On top of a delivery robot a spinning lidar stands above a 5 mm metal shelf, and we need 100 posts a year to hold it steady. The datum is the shelf's upper face under the lidar's axis. The shelf has M6 clearance holes 16 mm to each side and 4.2 mm holes for 4 mm dowels 6 mm to each side. The lidar's mounting plate has its underside 169 mm up, with M6 holes also 16 mm to each side. A long-focus camera looks forward from 111 mm up, with its back 10 mm ahead of the axis and M4 threads 10 mm to each side. The lidar's cable runs up 28 mm behind the axis. A covering neck leaves 109 mm of width. Someone may grab the lidar's top, 284 mm above the shelf, with 200 N from any side.

The camera's back is to stand 10 mm ahead of the axis, which suggests a bar 20 mm thick with the camera bolted straight to its face. I take 50 x 20 mm flat bar in 6061, sawn to 169 mm. No face needs milling for shape.

A grab of 200 N at 284 mm makes 57 N m. Across the thin way the section has 50 x 20² / 6 = 3,333 mm³, so it sees 17 MPa. The two M6 screws at the foot lie on the centreline, 10 mm from the tipping edge, and take 2.8 kN each, which is within an M6's preload.

Two dowels place the post, but the shelf's 4.2 mm holes leave each of them 0.1 mm of play either way. Over the 12 mm between them that lets the heading turn by 1° either way, so the lidar and the camera must be calibrated again after repair. The camera's screws come from behind through plain 4.5 mm holes. The bar's back leaves the cable's path free. All holes are drilled, tapped or reamed in one jig.

The part in FreeCAD (millimetres):

```python
"""Turret post. The brief's datum lies at (0, -337, 540); -y looks forward and z up."""

import FreeCAD as App
import Part
from FreeCAD import Vector

SIDES = (-1, 1)
LIDAR_Y = -337
LIDAR_Z = 715
TELE_Z = 651
POST_W = 50
POST_T = 20
LIDAR_PLATE_T = 6
SHELF_Z = 540
PITCHES = {3: 0.5, 4: 0.7, 5: 0.8, 6: 1, 8: 1.25, 12: 1.75}
CLEAR = {3: 3.4, 4: 4.5, 5: 5.5, 6: 6.6, 8: 9, 12: 12.5}
THREAD_DEPTH = {4: 10, 5: 12, 6: 15, 8: 15.5}
DOWEL_D = 4
DOWEL_DEPTH = 12
Y, Z = Vector(0, 1, 0), Vector(0, 0, 1)

POST_TOP = LIDAR_Z - LIDAR_PLATE_T
POST_SCREWS = [Vector(s * 16, LIDAR_Y, SHELF_Z) for s in SIDES]
POST_DOWELS = [Vector(s * 6, LIDAR_Y, SHELF_Z) for s in SIDES]
PLATE_SCREWS = [Vector(s * 16, LIDAR_Y, POST_TOP) for s in SIDES]
TELE_SCREWS = [Vector(s * 10, LIDAR_Y - POST_T / 2, TELE_Z) for s in SIDES]


def holes(places, d, depth, into):
    """Cylinders that start at the places and run along into."""
    return [Part.makeCylinder(d / 2, depth, place, into) for place in places]


def tap_drill(d):
    return round(d - PITCHES[d] + 0.001, 1)


def tapped(places, d, into):
    """Blind threads, drilled three pitches deeper than they are tapped."""
    return (holes(places, d, THREAD_DEPTH[d], into)
            + holes(places, tap_drill(d), THREAD_DEPTH[d] + 3 * PITCHES[d], into))


post = Part.makeBox(POST_W, POST_T, POST_TOP - SHELF_Z,
                    Vector(-POST_W / 2, LIDAR_Y - POST_T / 2, SHELF_Z))

cutters = tapped(POST_SCREWS, 6, Z)
cutters += tapped(PLATE_SCREWS, 6, -Z)
cutters += holes(POST_DOWELS, DOWEL_D, DOWEL_DEPTH, Z)
cutters += [Part.makeCone(DOWEL_D / 2, 0.2, 1.1, place + Z * DOWEL_DEPTH) for place in POST_DOWELS]
cutters += holes(TELE_SCREWS, CLEAR[4], POST_T, Y)

for cutter in cutters:
    post = post.cut(cutter)

result = post.removeSplitter()
Part.show(result)
```
